In a small snap thermostat a bimetal blade flips between a fixed contact and a rear stop arm. This part lies in the clamped stack between blade and arm and decides how far the contact opens.

- Contact opening wanted: 0.6 mm, within 0.5 to 0.7.
- The moving contact's riveted tail stands 0.4 mm out of the blade's rear face and is what meets the arm.
- The stack is threaded on a square ceramic bush, 8.5 mm across its rounded corners.
- The blade must be free from 5.5 mm off the stack's axis outward.
- Clamping force: 600 N, for the product's life. Any settling changes the opening.
- The blade's current, 5.2 A at 230 V, passes through this part to the arm.
- 20,000 a year.

Since it both spaces and conducts, the washer has to be metal; a plastic ring would creep under 600 N and carry nothing. I take brass strip and pierce and blank it.

The thickness is the one size that matters: 0.6 mm of opening plus the 0.4 mm tail makes 1.0 mm. Stamping leaves that to the rolled strip, which is far more even than a cut face, and tumbling takes off the burr that would otherwise add to it.

The outside is 11 mm, so the support ends exactly where the blade must become free. The 8.8 mm bore passes the bush's corners with 0.15 mm all round. Between them remain 34 mm² of contact face: 600 / 34 is about 18 MPa, far below what brass yields at, and the 5.2 A is no load for it.

CAD program (OpenSCAD, mm):

```openscad
// Gap washer.

$fn = 96;

SPACER_D = 11;
SPACER_BORE = 8.8;
GAP = 0.6;
TAIL_H = 0.4;
WASHER_T = GAP + TAIL_H;

eps = 0.01;

module ring(outer, inner, height) {
    difference() {
        cylinder(d = outer, h = height);
        translate([0, 0, -eps])
            cylinder(d = inner, h = height + 2 * eps);
    }
}

ring(outer = SPACER_D, inner = SPACER_BORE, height = WASHER_T);
```
